This plate closes the top of a flying guard cage and ties it to a fixed central mast.

Datum: the mast's axis, with 0° towards one cage node.
- Five nodes lie flat on the upper face, centred at 151 mm radius, every 72°. Each has two 3.4 mm holes at 136 mm radius, 10 mm either side of its centreline.
- The 12 mm mast passes through. A 38 mm flange on it meets the lower face, with four M3 threads at 15.5 mm radius, at 70.5° and every 90° on.
- A radio receiver, 52 x 30 mm, lies at 72°, centred at 60 mm radius.
- Antenna feet, 30 mm wide, stand at 0° and 144°, with M3 holes at 90 mm radius, 10.5 mm either side.
- Air must pass between the nodes.
- Load: about 20 N sideways between cage and mast.
- Dry indoor use; 5 a year.

The plate has to join five points to one centre and leave the rest open, so it is a five-armed star. Each arm is 34 mm wide, which carries the 30 mm receiver and antenna feet without overhang, and narrows to 18 mm at the tip.

The 20 N side load acts in the plane of the sheet. Even if one arm took it all, crosswise at its two screws, it would bend with 20 N x 78 mm = 1.6 N m, about 4 MPa, so 2 mm sheet is ample. I use 6061-T6, laser-cut and black anodised. All holes are plain and go straight through, so the cut finishes the shape.

The corners between the arms have 25 mm radii, which spread the load into the centre. The mast's opening is 12.4 mm: the flange's four screws locate the plate, and the mast itself need not touch it.

The part in build123d (millimetres):

```python
"""Top plate."""

from math import cos, radians, sin, tan
from build123d import *

PLATE = 2
M3_CLEAR = 3.4
EDGE = 177.5
CAGE_TURN = -115.5
POLE_R = EDGE / (2 * sin(radians(36)))
LUG_SPREAD = 126
LUG_SCREWS = [(-15, 10), (-15, -10)]
SPOKE_W, SPOKE_TIP, SPOKE_SHORT, SPOKE_CROTCH = 34, 18, 5, 25
HOUSING_BOLTS = 15.5
MAST_D = 12
ANTENNA_TURNS = (CAGE_TURN, CAGE_TURN + 144)
ANTENNA_KNUCKLE = 108
ANTENNA_BASE = 26
HOLDER_R = ANTENNA_KNUCKLE - ANTENNA_BASE
HOLDER_BOLTS = (8, 10.5)


def polar(r, turn, z=0):
    return Vector(r * cos(radians(turn)), r * sin(radians(turn)), z)


def ring(r, count, start=0):
    """Points evenly spaced on a circle."""
    return [tuple(polar(r, start + 360 * k / count))[:2] for k in range(count)]


def within(sketch, low, high):
    """The sketch's corners that lie between two radii."""
    return [v for v in sketch.vertices() if low < Vector(v).length < high]


JOURNAL_HOLES = ring(HOUSING_BOLTS, 4, 45)


def pole_plate_outline():
    """Five spokes, one to each pole node."""
    tip = POLE_R - SPOKE_SHORT
    shoulder = tip - (SPOKE_W - SPOKE_TIP) / 2 / tan(radians(180 - LUG_SPREAD))
    with BuildSketch() as plan:
        with PolarLocations(0, 5):
            Polygon((0, -SPOKE_W / 2), (shoulder, -SPOKE_W / 2), (tip, -SPOKE_TIP / 2), (tip, SPOKE_TIP / 2), (shoulder, SPOKE_W / 2), (0, SPOKE_W / 2), align=None)
        fillet(within(plan, 0, SPOKE_W), SPOKE_CROTCH)
        fillet(within(plan, POLE_R / 2, POLE_R), 3)
        with PolarLocations(POLE_R, 5), Locations(*LUG_SCREWS):
            Circle(M3_CLEAR / 2, mode=Mode.SUBTRACT)
    return plan.sketch


with BuildPart() as plate:
    with BuildSketch():
        add(pole_plate_outline())
        Circle(MAST_D / 2 + 0.2, mode=Mode.SUBTRACT)
        with Locations(Rot(0, 0, -CAGE_TURN)), Locations(*JOURNAL_HOLES):
            Circle(M3_CLEAR / 2, mode=Mode.SUBTRACT)
        for turn in ANTENNA_TURNS:
            with Locations(Rot(0, 0, turn - CAGE_TURN) * Pos(HOLDER_R + HOLDER_BOLTS[0], 0)), GridLocations(0, 2 * HOLDER_BOLTS[1], 1, 2):
                Circle(M3_CLEAR / 2, mode=Mode.SUBTRACT)
    extrude(amount=PLATE)

result = plate.part
```
